The cage round a seabed drill has eight lengthwise corner bars of 80 mm square tube. We need the cross bar that ties two of them, whose facing sides are parallel and 1,289.4 mm apart. It must not stand outside the 80 mm depth of the corner bars.

In the worst position a straight, stiff pusher moves the whole drill by this bar. It presses with up to 124 kN along the cage, on the outer 42 mm of one side face, and reaches to within 1 mm of both corner bars. The cage works in seawater down to 3,500 m, which is 35 MPa. Each cage has six, so twelve a year.

The corner bars' own section, 80 × 80 × 6 in S355, makes flush joints and adds no new stock. The ends are sawn square at 1,289.4 mm and welded between the bars.

Sealed, its walls would see 35 × 68² / (2 × 6²), over 2,200 MPa, so a 10 mm hole at mid-length floods it. The hole is in a wall that the pusher doesn't touch.

The push is the hard case. If it spread evenly between fixed ends, the moment would be 124 kN × 1.289 m / 12 = 13.3 kNm, or about 345 MPa at the welds, against a yield of 355. A stiff pusher that reaches almost to the corner bars loads the ends first, which lowers the bending. There, 62 kN on two 80 × 6 walls is about 65 MPa in shear. The margin is thin, so the pushed bar needs a proof load.

CAD program (CadQuery, mm):

```python
"""Ring top."""

import math
import cadquery as cq


def tan(a): return math.tan(math.radians(a))


VENT_D = 10  # flood hole of a closed tube
SLANT = 60  # the cage's sloping sides, in degrees from the line of this bar
CAGE = 1100
CAGE_SIDE = 450
CAGE_TOP = CAGE - (CAGE - CAGE_SIDE) * tan(90 - SLANT)
MEMBER = (80, 80, 6)

RING_TOP_L = 2 * (CAGE_TOP - MEMBER[0])
section = MEMBER
length = RING_TOP_L

w, h, wall = section
bore = (
    cq.Workplane("XY")
    .rect(w - 2 * wall, h - 2 * wall)
    .extrude(length)
    .edges("|Z")
    .fillet(wall / 2)
)
vent = (
    cq.Workplane("XZ", origin=(0, -h / 2, length / 2))
    .circle(VENT_D / 2)
    .extrude(-(wall + 1))
)
tube = (
    cq.Workplane("XY")
    .rect(w, h)
    .extrude(length)
    .edges("|Z")
    .fillet(1.5 * wall)
    .cut(bore)
    .cut(vent)
)

result = tube
```
